The hollow lower arm of an industrial robot has two round openings left by its casting core. They need a cover.

- Openings: 92 mm across, 112 mm apart along the arm, in one flat machined pad.
- Pad: 124 x 224 mm with R30 corners, centred on the two openings. The iron is 19 mm thick and may be tapped up to 12 mm deep.
- A motor and a bracket swing past this face. The bracket's screw heads pass 17 mm above the pad, so nothing may stand more than 12 mm above it.
- Keeps dust and splashed water out of a dry cavity. It carries no load beyond a knock from a hand or tool.
- Comes off only for inspection.
- 800 a year.

With no load and no pressure, a flat sheet is enough. I laser-cut it from 2 mm mild steel and powder-coat it. The outline follows the pad, 124 x 224 mm with R30 corners, so no edge overhangs to catch.

Six M5 screws hold it, in two rows 96 mm apart and at 94 mm pitch. That puts four near the corners and two beside the bridge between the openings, where a thin sheet would otherwise lift. The nearest screw axis is 61 mm from an opening's centre, which leaves over 12 mm of iron between thread and opening. A bead of sealant closes the joint.

Sheet and screw heads together stand 7 mm above the pad, inside the 12 mm allowed. That leaves 10 mm to the bracket's screw heads as they pass.

The model, in CadQuery:

```python
"""Arm hatch, drawn in its place on the arm: the origin is on the shoulder's axis, and z runs along the arm.
The pad's face is at y = -186 and looks toward +y; its centre is at x = 0, z = 596."""

import cadquery as cq

CLEARANCE = {3: 3.4, 4: 4.5, 5: 5.5, 6: 6.6, 8: 9, 10: 11, 12: 13.5, 14: 15.5, 20: 22}
HATCH_FACE = -186
HATCH_CENTRE = (0, HATCH_FACE, 596)
HATCH_WIDTH, HATCH_LENGTH, HATCH_RADIUS = 124, 224, 30
HATCH_THICK = 2
HATCH_BOLTS = [(x, z) for x in (-48, 48) for z in (-94, 0, 94)]  # from the hatch's centre


def make_arm_hatch():
    return (
        cq.Workplane("XZ", origin=HATCH_CENTRE)
        .rect(HATCH_WIDTH, HATCH_LENGTH)
        .extrude(-HATCH_THICK)
        .edges("|Y")
        .fillet(HATCH_RADIUS)
        .faces("<Y")
        .workplane(origin=HATCH_CENTRE)
        .pushPoints(HATCH_BOLTS)
        .hole(CLEARANCE[5])
    )


result = make_arm_hatch()
```
